We need the middle section of a servo body, 40 x 20 mm outside with 1.5 mm corners, 30,000 a year. It joins two moulded covers, holds the motor and carries its 3.8 W to the air.

Datum: z = 0 at the rear seam, x and y from the output axis, which lies 10 mm from one end.

- Front cover: edge at z = 17.5. It must press on the gear deck, never on this part.
- Gear deck: 38.2 x 18.2 mm, 38.48 x 18.48 over its crush ribs, underside at z = 13.3.
- Rear cover's lip: the same outline and ribs, 1.0 mm high.
- Motor: 16 mm across, centred on x = 19.75, from z = 13.3 down past z = 0.
- Case screws: 2 mm, at x = -8 and 28, y = ±8, right through.
- Sensor: keep 7.6 mm free each way round the output axis, from z = 13.3 to 6.3.

Up to 2.94 N m twists it between the covers.

The motor's heat decides the material, and everything that runs through the part runs straight along z. That suits an extrusion in 6063-T6, sawn, then milled at both ends, bored and anodised.

The walls are 1.5 mm. A cradle grown from them wraps about 257 degrees of the motor. It is bored to 16.06 mm, leaving 0.03 mm a side for heat-sink paste. The case screws run in open ports in the inside corners, which leave 0.9 mm of wall and need no drilling.

Each end has a rebate of 38.4 x 18.4 mm, so the ribs of deck and rear cover crush by 0.04 mm a side and centre themselves. The front rebate stops at z = 13.3 to seat the deck; the rear one is 1.2 mm deep for the 1.0 mm lip. Both have a 0.3 mm lead-in. I cut the part 17.4 mm long, so the front cover stands 0.1 mm clear of it and its clamping force goes into the deck.

The model, in CadQuery:

```python
"""Middle case. Z runs from the rear seam."""

import cadquery as cq

CASE_L, CASE_W, CASE_R, EDGE_R = 40, 20, 1.5, 0.5
MIDDLE_H = 17.5
AXIS_FROM_END = 10
CASE_X = CASE_L / 2 - AXIS_FROM_END
SCREW_INSET = 2
SCREW_PITCH_X, SCREW_PITCH_Y = CASE_L - 2 * SCREW_INSET, CASE_W - 2 * SCREW_INSET
CLEAR_2 = 2.2
LEAD_IN = 0.3
SEAM = 0.1  # the gear cover bears on the deck and stands this far off the middle case, so the case screws always clamp the deck
SLEEVE_WALL = 1.5
RIM = 0.8
REAR_REBATE = 1.2
REBATE_R = 1.5
CRADLE_WALL, CRADLE_PLAY, CRADLE_REACH = 1.3, 0.03, 5  # the motor is a slide fit in its bored cradle, bedded in heat-sink paste

FAST_MODULE, PINION_TEETH, WHEEL_TEETH = 0.3, 11, 49
PIN_X = 10.75
MOTOR_X = PIN_X + FAST_MODULE * (PINION_TEETH + WHEEL_TEETH) / 2
DECK_T = 2
DECK_SINK = 2.2
MOTOR_D = 16
FLOOR_Z = -DECK_SINK
DECK_Z = FLOOR_Z - DECK_T
CORNER_SCREWS = [(CASE_X + i * SCREW_PITCH_X / 2, j * SCREW_PITCH_Y / 2) for i in (-1, 1) for j in (-1, 1)]


def sleeve_section(height, stock=0):
    """The extruded section: a cradle for the motor, with stock to bore it, and an open port for each corner screw."""
    cradle_r, inside_l, inside_w = MOTOR_D / 2 + CRADLE_PLAY, CASE_L - 2 * SLEEVE_WALL, CASE_W - 2 * SLEEVE_WALL
    pocket_x = MOTOR_X + CRADLE_REACH
    pocket_l = CASE_X + inside_l / 2 - pocket_x

    case = cq.Workplane("XY").center(CASE_X, 0).rect(CASE_L, CASE_W).extrude(height).edges("|Z").fillet(CASE_R)
    inside = cq.Workplane("XY").center(CASE_X, 0).rect(inside_l, inside_w).extrude(height)
    cradle = cq.Workplane("XY").center(MOTOR_X, 0).circle(cradle_r + CRADLE_WALL).extrude(height)
    web = cq.Workplane("XY").center(MOTOR_X + CRADLE_REACH / 2, 0).rect(CRADLE_REACH, inside_w).extrude(height)
    bore = cq.Workplane("XY").center(MOTOR_X, 0).circle(cradle_r - stock).extrude(height)
    pocket = cq.Workplane("XY").center(pocket_x + pocket_l / 2, 0).rect(pocket_l, inside_w).extrude(height)
    ports = cq.Workplane("XY").pushPoints(CORNER_SCREWS).circle(CLEAR_2 / 2).extrude(height)

    # the corners where the cradle meets the side walls
    corners = cq.selectors.BoxSelector(
        (MOTOR_X - MOTOR_D / 4, -CASE_W / 2, 0), (MOTOR_X + MOTOR_D / 4, CASE_W / 2, height)
    )
    return (
        case.cut(inside)
        .union(cradle)
        .union(web)
        .cut(bore)
        .cut(pocket)
        .cut(ports)
        .edges("|Z")
        .edges(corners)
        .fillet(EDGE_R)
    )


def rebate_outline(more):
    return (
        cq.Sketch()
        .rect(CASE_L - 2 * (RIM - more), CASE_W - 2 * (RIM - more))
        .vertices()
        .fillet(REBATE_R + more)
    )


front, floor, cradle_r = MIDDLE_H - SEAM, MIDDLE_H + DECK_Z, MOTOR_D / 2 + CRADLE_PLAY
sleeve = sleeve_section(front)

# rebates for the rear cover's lip and for the gear deck, each with a lead-in
for z, depth, turn in ((0, REAR_REBATE, 0), (front, front - floor, 180)):
    for more, amount, taper in ((0, depth, 0), (LEAD_IN, LEAD_IN, 45)):
        rebate = cq.Workplane("XY").placeSketch(rebate_outline(more)).extrude(amount, taper=taper)
        sleeve = sleeve.cut(rebate.rotate((0, 0, 0), (1, 0, 0), turn).translate((CASE_X, 0, z)))

lead_in = cq.Solid.makeCone(
    cradle_r - LEAD_IN, cradle_r + LEAD_IN, 2 * LEAD_IN, pnt=cq.Vector(MOTOR_X, 0, floor - 2 * LEAD_IN)
)
sleeve = sleeve.cut(cq.Workplane(obj=lead_in))

result = sleeve
```
